Plastic slides guide the carriages and the beam of a rock drill's feed. Each slide needs a holder that backs it and fixes it to a steel plate.

Datum: the beam's middle plane, at guide height. The slide is a sharp-cornered block 140 mm long and 44 mm high, centred on guide height, with its back 114 mm from the middle plane. The beam's edge reaches out to 96.4 mm. The plate's face is 36 mm above guide height. It has two M12 threads, 180 mm apart and 116 mm from the middle plane, entered from below. Fixed spacers pass 39 mm below guide height.

Allow 8 kN sideways or upright per slide, reversing with every hole drilled. Wet dust all round. Slides get changed often. One rig takes 12, so we need 720 a year.

The slide should drop into a pocket and need no screws of its own, so that changing it means undoing two bolts. I mill the holder from 6061-T6 bar, 220 × 32 × 66 mm: light on a moving carriage, and safe from rust in the wet.

The pocket is 14 mm deep and 0.4 mm larger than the slide each way. A cutter leaves round corners and the slide has sharp ones, so each corner is relieved with a 5 mm radius. Behind the pocket 18 mm of metal remain against the 8 kN. The inner face stands at 100 mm, 3.6 mm clear of the beam.

Two 13.5 mm holes run the full height. Their lower ends are bored 20 mm wide and 10 deep for the screw heads. These then reach 32 mm below guide height and pass the spacers with 7 mm to spare.

The part in FreeCAD (millimetres):

```python
"""Slide holder."""

import math

import FreeCAD as App
import Part
from FreeCAD import Vector

CLEAR = {6: 6.6, 8: 9, 10: 11, 12: 13.5, 16: 17.5, 20: 22}  # ISO 273 medium
HOLDER, HOLDER_Y, HOLDER_SEAT, HOLDER_BOLTS, SLIDE, SLIDE_BACK = (220, 32, 66), 100, 36, 180, (140, 44), 114
HOLDER_BORE = 20, 10  # sinks the bolts' heads, which pass the hose clamp's spacers with 7 to spare
DOWN = Vector(0, 0, -1)
UP = Vector(0, 0, 1)


def slide_pocket(width, height, radius):
    """The slide's pocket, with round reliefs centred 2.5 inside the slide's corners."""
    u, v = (width + 0.4) / 2, (height + 0.4) / 2
    cu, cv = (width - 5) / 2, (height - 5) / 2
    side = cv - math.sqrt(radius**2 - (u - cu) ** 2)  # where a relief leaves the upright wall
    end = cu - math.sqrt(radius**2 - (v - cv) ** 2)  # where it leaves the level wall
    mid_u, mid_v = cu + radius * math.sqrt(0.5), cv + radius * math.sqrt(0.5)

    arcs = [
        [(u, side), (mid_u, mid_v), (end, v)],
        [(-end, v), (-mid_u, mid_v), (-u, side)],
        [(-u, -side), (-mid_u, -mid_v), (-end, -v)],
        [(end, -v), (mid_u, -mid_v), (u, -side)],
    ]
    arcs = [[Vector(x, HOLDER_Y, z) for x, z in arc] for arc in arcs]
    edges = []
    for i, arc in enumerate(arcs):
        edges.append(Part.Arc(*arc).toShape())
        edges.append(Part.LineSegment(arc[2], arcs[(i + 1) % 4][0]).toShape())
    return Part.Face(Part.Wire(edges)).extrude(Vector(0, SLIDE_BACK - HOLDER_Y, 0))


def drill(shape, starts, way, depth, d):
    """Feature: holes from these points along a direction."""
    for p in starts:
        shape = shape.cut(Part.makeCylinder(d / 2, depth, p, way))
    return shape


SIDES = (-1, 1)

part = Part.makeBox(*HOLDER, Vector(-HOLDER[0] / 2, HOLDER_Y, HOLDER_SEAT - HOLDER[2]))
part = part.cut(slide_pocket(SLIDE[0], SLIDE[1], 5))  # room for the slide's corners
part = drill(part, [Vector(s * HOLDER_BOLTS / 2, HOLDER_Y + HOLDER[1] / 2, HOLDER_SEAT) for s in SIDES], DOWN, HOLDER[2], CLEAR[12])
part = drill(part, [Vector(s * HOLDER_BOLTS / 2, HOLDER_Y + HOLDER[1] / 2, HOLDER_SEAT - HOLDER[2]) for s in SIDES], UP, HOLDER_BORE[1], HOLDER_BORE[0])

result = part.removeSplitter()
Part.show(result)
```
